This moving table of a linear slider carries tools on a face 48 mm above the base, with four M5 on 38 x 45 mm and two 3 mm dowels at x ±19. From the base and the table's middle, it sits on a guide block whose top is at 19 and whose centre is 14 mm forward (M3 threads 28 mm square, 3.5 mm deep, a dowel hole midway in each side row), clears the rail's top at 13, takes a ball nut from the rear on an axis at 25.5 (23 mm sleeve, M18 x 1 nose 7 mm long), runs in a room 34.6 mm wide up to 35 and a 19 mm slot above it, through the body's top at 38.5, and lets a 25 mm sealing band on a 28.2 mm wide shoe pass over the slot, under a 30.9 mm wide blanking plate let into the face. Stops 170 mm apart meet its ends after 106 mm of travel with 150 N, tools add 52 N m of roll, each end takes a band holder with two M2.5 screws at x ±19 and two 1.85 mm pegs at x ±22.8, all at a height of 43.75, and 10,000 are needed a year.

Stops 170 mm apart and 106 mm of travel make the table 64 mm long. Face, neck and foot form one profile, so it is extruded in 6061-T6, sawn, milled and anodised, with 0.2 mm of stock on the face.

The neck is 17 mm wide, 1 mm clear of the slot on each side; the foot is 33.4 mm, 0.6 mm clear. A 29 mm channel in the face takes the band's shoe, and a deeper step at each end lets the band climb.

The bridge under the channel is 4.1 mm thick at the neck. Roll at the M5 rows bends it to 1,370 N x 10.5 mm / 112 mm³ = 130 MPa, about half of yield.

Niches in the foot hold the M3 heads, leaving 7 mm under them; 3 mm holes from above let the key in. Behind the block the foot reaches down to 14.5 mm, so that metal surrounds the nut's thread.

The model, in CadQuery:

```python
"""Table."""

import math
import cadquery as cq

PITCH = {2.5: 0.45, 3: 0.5, 4: 0.7, 5: 0.8, 18: 1}
CLEAR = {2.5: 2.9, 3: 3.4, 4: 4.5}
DRILL_ANGLE = 140
PIN_D = 3  # dowels and locating holes
PIN_DEPTH = 3
PIN_SLOT = 4
BREAK = 0.3  # chamfer of the locating holes in the face
DOWEL_DEPTH = (4.5, 5.5)  # reamed, drilled
DOWEL_HOLES = (2.98, 3.02)  # pressed, free
AXIS_Z = 25.5  # ball screw
BODY_H = 38.5
RAIL_Z = 5
BLOCK = (40, 59, 14)
BLOCK_Y = -14  # from the table's middle: the ball nut lies behind the block, not above it
BLOCK_HOLES = 28  # square, with a dowel hole in the middle of each side row
BLOCK_SCREWS = [(s * BLOCK_HOLES / 2, BLOCK_Y + t * BLOCK_HOLES / 2) for s in (-1, 1) for t in (-1, 1)]
BLOCK_DOWELS = [(s * BLOCK_HOLES / 2, BLOCK_Y) for s in (-1, 1)]
TABLE_L = 64
TABLE_W = 50
TABLE_Z = (39.5, 48)
TABLE_EDGE = 1.5
TABLE_HOLES = (38, 45)
TABLE_SINK = 5.4
TABLE_STOCK = 0.2  # on the face, as extruded
NECK_W = 17
FOOT_W = 33.4
FOOT_Z = (14.5, 34.4)
SEAT_Z = RAIL_Z + BLOCK[2]
BOSS_Y = BLOCK_Y + BLOCK[1] / 2 + 1  # behind the block the foot reaches down round the ball nut's thread
CHANNEL_W = 29  # for the band
CHANNEL_Z = 42.8
STEP = (12, 40.6, 2)  # length, floor and corner radius of the step in each end of the channel
LEDGE_W = 31.2  # the blanking plate's opening in the face
LEDGE_Z = 44.8
PASSAGE_D = 16  # round the ball screw
NICHE_D = 25  # in the foot's flanks, for the heads of the guide block's screws
NICHE_X = 10.9
NICHE_Z = (26, 35)
KEY_D = 3  # the key reaches these screws from the channel
TABLE_SCREWS = [(s * TABLE_HOLES[0] / 2, t * TABLE_HOLES[1] / 2) for s in (-1, 1) for t in (-1, 1)]
NUT_D = 23  # screw-in nut with 2 mm balls and end deflectors
NUT_SEAT = 8  # depth of its pilot bore
NUT_THREAD = 18  # M18 x 1
NUT_TAP = (9, 11)  # thread and core hole beyond the seat
HOLDER_SCREWS = [(s * TABLE_HOLES[0] / 2, sum(TABLE_Z) / 2) for s in (-1, 1)]
HOLDER_THREAD = (4.7, 5.5)  # thread and core hole
PEGS = [(s * 22.8, sum(TABLE_Z) / 2) for s in (-1, 1)]
PEG_HOLE = (2, 2.5)
LOW = (True, True, False)


def tan(degrees):
    return math.tan(math.radians(degrees))


def at_y(y):
    """The workplane across the body at y; its axes are x and z, its normal is -y."""
    return cq.Workplane("XZ", origin=(0, y, 0))


def both_sides(half):
    return [*half, *((-c[0], *c[1:]) for c in reversed(half))]


def outline(corners):
    """A polygon of corners (u, v) or (u, v, radius)."""
    points = [c[:2] for c in corners]
    shape = cq.Sketch().polygon([*points, points[0]])
    for u, v, radius in (c for c in corners if len(c) == 3):
        shape = shape.reset().vertices(cq.selectors.NearestToPointSelector((u, v, 0))).fillet(radius)
    return shape.reset()


def cylinders(points, d, z0, z1):
    """Upright cylinders from z0 to z1."""
    return cq.Workplane("XY", origin=(0, 0, z0)).pushPoints(points).circle(d / 2).extrude(z1 - z0)


def drilled(mouths, way, d, depth, thread=None):
    """Blind drilled holes with their points; thread: (diameter, depth) of what is tapped or reamed in them."""
    wide, deep = thread or (d, depth / 2)
    steps = [(wide / 2, 0), (wide / 2, deep), (d / 2, deep)] if wide > d else [(d / 2, 0)]
    hole = (
        cq.Workplane("XZ")
        .polyline([(0, 0), *steps, (d / 2, depth), (0, depth + d / 2 / tan(DRILL_ANGLE / 2))])
        .close()
        .revolve(360, (0, 0), (0, 1))
        .val()
    )
    return cq.Workplane().newObject(
        [hole.moved(cq.Location(cq.Plane(origin=mouth, normal=way))) for mouth in mouths]
    )


def tapped(mouths, way, size, depths):
    return drilled(mouths, way, size - PITCH[size], depths[1], (size, depths[0]))


def reamed(mouths, way, d):
    """Blind dowel holes."""
    return drilled(mouths, way, PIN_D - 0.2, DOWEL_DEPTH[1], (d, DOWEL_DEPTH[0]))


def table_section():
    side, neck, foot, channel = TABLE_W / 2, NECK_W / 2, FOOT_W / 2, CHANNEL_W / 2
    top = TABLE_Z[1] + TABLE_STOCK
    half = [
        (foot, FOOT_Z[0], 0.4),
        (foot, FOOT_Z[1], 1),
        (neck, FOOT_Z[1], 1),
        (neck, BODY_H + 0.2, 0.8),
        (channel, TABLE_Z[0], 3),
        (side, TABLE_Z[0], 0.5),
        (side, top, TABLE_EDGE + TABLE_STOCK),
        (channel, top),
        (channel, CHANNEL_Z, 0.4),
    ]
    return outline(both_sides(half)).push([(0, AXIS_Z)]).circle(PASSAGE_D / 2, mode="s").reset()


end, top = TABLE_L / 2, TABLE_Z[1]
face = cq.Workplane("XY", origin=(0, 0, top))

table = at_y(end).placeSketch(table_section()).extrude(TABLE_L)
table = table.cut(face.box(TABLE_W, TABLE_L, 1, centered=LOW))

# the guide block's seat, and the nut's boss behind it
for y0, y1 in ((-end, BOSS_Y), (end - NUT_SEAT, end)):
    table = table.cut(
        cq.Workplane(origin=(0, y0, 0)).box(2 * FOOT_W, y1 - y0, SEAT_Z, centered=(True, False, False))
    )

# the blanking plate's opening
table = table.cut(cq.Workplane(origin=(0, 0, LEDGE_Z)).box(LEDGE_W, TABLE_L, top - LEDGE_Z, centered=LOW))

# the band climbs through these steps
for y in (end - STEP[0] / 2, STEP[0] / 2 - end):
    table = table.cut(
        cq.Workplane(origin=(0, y, STEP[1]))
        .box(CHANNEL_W, STEP[0], top - STEP[1], centered=LOW)
        .edges("|Y")
        .fillet(STEP[2])
    )

# M5 for the work
table = table.copyWorkplane(face).pushPoints(TABLE_SCREWS).cskHole(5, TABLE_SINK, 90, top - TABLE_Z[0])

# 3 H9 for the work's dowels
table = (
    table.copyWorkplane(face)
    .pushPoints([(-TABLE_HOLES[0] / 2, 0)])
    .circle(PIN_D / 2)
    .pushPoints([(TABLE_HOLES[0] / 2, 0)])
    .slot2D(PIN_SLOT, PIN_D)
    .cutBlind(-PIN_DEPTH)
)
table = table.edges(
    cq.selectors.BoxSelector(
        (-TABLE_W / 2, -PIN_D, top - BREAK), (TABLE_W / 2, PIN_D, top + BREAK), boundingbox=True
    )
).chamfer(BREAK)

# the guide block's screws, and the key's way to them
niches = [(math.copysign(NICHE_X + NICHE_D / 2, x), y) for x, y in BLOCK_SCREWS]
table = (
    table.cut(cylinders(niches, NICHE_D, *NICHE_Z))
    .cut(cylinders(BLOCK_SCREWS, CLEAR[3], SEAT_Z, NICHE_Z[0]))
    .cut(cylinders(BLOCK_SCREWS, KEY_D, NICHE_Z[1], top))
    .cut(reamed([(x, y, SEAT_Z) for x, y in BLOCK_DOWELS], (0, 0, 1), DOWEL_HOLES[0]))
)

# the ball nut's bore and thread
for d, depth in ((NUT_D, 0), (NUT_THREAD, NUT_TAP[0]), (NUT_THREAD - PITCH[NUT_THREAD], NUT_TAP[1])):
    table = table.cut(at_y(end).center(0, AXIS_Z).circle(d / 2).extrude(NUT_SEAT + depth))
table = table.cut(
    cq.Workplane(
        obj=cq.Solid.makeCone(
            NUT_D / 2 + 0.3, NUT_D / 2, 0.3, cq.Vector(0, end, AXIS_Z), cq.Vector(0, -1, 0)
        )
    )
)

# the holders' screws and pegs
for s in (-1, 1):
    table = table.cut(tapped([(x, s * end, z) for x, z in HOLDER_SCREWS], (0, -s, 0), 2.5, HOLDER_THREAD))
    table = table.cut(drilled([(x, s * end, z) for x, z in PEGS], (0, -s, 0), *PEG_HOLE))

result = table
```
